- One of two rear feet of a 5.3 kg drone; a third foot is under the nose.
- Datum: a point on the leg 7 mm outside the fuselage, 48.7 mm above level ground. The leg slopes down outboard at 31°.
- Fuselage socket: streamlined section 54.7 x 7.6 mm, from 7 to 26 mm inboard of the datum, swept 20°. The joint is permanent.
- Carbon strip 12 x 3 mm, swept aft 20° and crossing the datum. It runs 52 mm into the fuselage's frame and 85 mm out along the leg.
- Ground contact: about 87 mm outboard and 47 mm aft of the datum.
- Load: 16 N standing, 50 N in a hard landing, upward at the foot.
- It stays in the airflow at 17 m/s for an hour.
- 40 of this hand a year.

Standing in the flow all flight, the leg should be a thin blade, yet a landing bends it at the root. Seen from above, the foot stands 93 mm outboard and 50 mm aft of the socket's mouth, so the lever is 105 mm: 50 N x 105 mm = 5.3 N m. The carbon strip can take that alone, at 5.3 N m / 18 mm³ = 294 MPa, and is roughly three times as stiff as the nylon round it. So the strip is the beam, and the leg gives it shape, a foot and a bonded root.

Sintered PA12 forms the aerofoil with a close slot for the strip, 12.3 x 3.3 mm, which leaves 0.15 mm for glue on each side. The leg is solid; hollowing so thin a blade would save little.

Its chord falls from 54 mm at the root to about 33 mm where the strip ends, and its thickness from 7.3 to 6.1 mm, just enough to cover the strip. Beyond that the blade thins and turns up toward level, so it rests on a flat foot instead of an edge. The root fills the socket for 19 mm, where it is bonded.

CAD program (build123d, mm):

```python
"""Landing leg port, drawn level: x runs outboard along the leg, y aft, z up.

The brief's datum is at (0, 226, 0). In place the leg is turned 31 degrees down about y.
"""

import math
from bisect import bisect
from functools import cache
from build123d import *

GLUE = 0.3  # play across a bonded or sliding seat in a sintered piece
TRAILING_EDGE = 0.9
LEG_TANG = (-26, -10)
LEG_CORE, LEG_CORE_Y, LEG_CORE_SWEEP, LEG_CORE_ENDS = (12, 3), 226, 20, (-52, 85)  # carbon strip, from the rear frame to the foot
LEG_ROWS = [
    (LEG_TANG[1], 205, 0, 259, 0, 7, 0),
    (0, 207, 0, 260, 0, 6.9, 0),
    (31, 217, 0, 263, 0, 6.6, 0),
    (61, 230, 0, 269, 0, 6.2, 0),
    (85, 246, 0.3, 277, 0.3, 5.6, 0),
    (99, 263, 5, 284, 5, 4, 0),
    (106.5, 278, 8.7, 288, 8.7, 2.5, 0),
]


def slab(x0, x1, y0, y1, z0, z1):
    return Solid.make_box(x1 - x0, y1 - y0, z1 - z0, Plane((x0, y0, z0)))


def steps(first, last, count):
    return [first + (last - first) * k / (count - 1) for k in range(count)]


def row_at(rows, at, straight=False):
    """The row at any station, on curves that pass through the given rows and never overshoot them."""
    rates = [[(v - u) / (b[0] - a[0]) for u, v in zip(a, b)] for a, b in zip(rows, rows[1:])]
    slopes = [rates[0], *([2 * p * q / (p + q) if p * q > 0 else 0 for p, q in zip(a, b)] for a, b in zip(rates, rates[1:])), rates[-1]]
    k = min(max(bisect([row[0] for row in rows], at) - 1, 0), len(rows) - 2)
    span = rows[k + 1][0] - rows[k][0]
    t = (at - rows[k][0]) / span
    if straight:
        return tuple(a + t * (b - a) for a, b in zip(rows[k], rows[k + 1]))
    return tuple((1 + 2 * t) * (1 - t) ** 2 * a + t * t * (3 - 2 * t) * b + span * t * (1 - t) * ((1 - t) * p - t * q)
                 for a, b, p, q in zip(rows[k], rows[k + 1], slopes[k], slopes[k + 1]))


def curve(points, ways=None):
    return Edge.make_spline(points, ways, parameters=list(range(len(points))), scale=False)


def foil_point(row, s, side, wall=0):
    """On a NACA four-digit aerofoil at the fraction s of its chord: side 1 is the top, -1 the underside; wall goes inward."""
    x, y0, z0, y1, z1, thick, camber = row

    def height(s):
        half = 5 * (0.2969 * math.sqrt(s) - 0.126 * s - 0.3516 * s**2 + 0.2843 * s**3 - 0.1036 * s**4)
        rise = camber / 100 * (y1 - y0) * (1 - ((s - 0.4) / (0.4 if s < 0.4 else 0.6)) ** 2)
        return z0 + s * (z1 - z0) + rise + side * (thick * half + TRAILING_EDGE / 2 * s)

    slope = (height(s + 1e-4) - height(s)) / (1e-4 * (y1 - y0))
    return Vector(x, y0 + s * (y1 - y0), height(s) - side * wall * math.hypot(1, slope))


def foil(row, wall=0):
    """The outline of an aerofoil, or with a wall that of the room inside it."""
    if not wall:
        top, under = ([foil_point(row, r * r, side) for r in steps(0, 1, 9)] for side in (1, -1))
        nose, ends = Vector(0, 0, 5 * 0.2969 * row[5] / 8), [(line[-1] - foil_point(row, (1 - 0.001 / 8) ** 2, side)) * 1000 for line, side in ((top, 1), (under, -1))]
        return Wire([curve(top, [nose, ends[0]]), Edge.make_line(top[-1], under[-1]), curve(under[::-1], [-ends[1], nose])])

    def end_of_room(shut, clear):
        for _ in range(24):
            s = (shut + clear) / 2
            shut, clear = (shut, s) if foil_point(row, s, 1, wall).Z - foil_point(row, s, -1, wall).Z > 0.8 else (s, clear)
        return clear

    first, last = end_of_room(2 * wall / (row[3] - row[1]), 0.3), end_of_room(1, 0.3)
    top, under = ([foil_point(row, r * r, side, wall) for r in steps(math.sqrt(first), math.sqrt(last), 10)] for side in (1, -1))
    return Wire([curve(top), Edge.make_line(top[-1], under[-1]), curve(under[::-1]), Edge.make_line(under[0], top[0])])


def leg_row(x):
    return (x, *row_at(LEG_ROWS, max(x, LEG_TANG[1]))[1:])


def panel(rows, stations, wall=0, ruled=False):
    return Solid.make_loft([foil(rows(x), wall) for x in stations], ruled)


LEG_WAY = Vector(1, 0, 0).rotate(Axis.Z, LEG_CORE_SWEEP)
LEG_CORE_PLACE = Plane(Vector(0, LEG_CORE_Y, 0) + LEG_WAY * LEG_CORE_ENDS[0], x_dir=LEG_WAY.rotate(Axis.Z, 90), z_dir=LEG_WAY).location


def leg_tang(grow, first, last):
    """The leg's root section, drawn along its core from the station first to the station last."""
    x, y0, z0, y1, z1, thick, camber = LEG_ROWS[0]
    with BuildPart() as part:
        root = Face(foil((x, y0 - 1.5 * grow, z0, y1 + 3 * grow, z1, thick + 2 * grow, camber)))
        extrude(Pos(LEG_WAY * ((first - x) / LEG_WAY.X)) * root, amount=(last - first) / LEG_WAY.X, dir=LEG_WAY)
    return part.part


def leg_core(grow=0):
    (width, thick), (first, last) = LEG_CORE, LEG_CORE_ENDS
    return LEG_CORE_PLACE * slab(-width / 2 - grow, width / 2 + grow, -thick / 2 - grow, thick / 2 + grow, -grow, last - first + grow)


@cache
def make_landing_leg_port():
    with BuildPart() as part:
        add(leg_tang(0, *LEG_TANG))
        add(panel(leg_row, (LEG_TANG[1], 8, 26, 44, 60, 74, 85, 93, 99, 103, LEG_ROWS[-1][0])))
        add(leg_core(GLUE / 2), mode=Mode.SUBTRACT)
    return part.part


result = make_landing_leg_port()
```
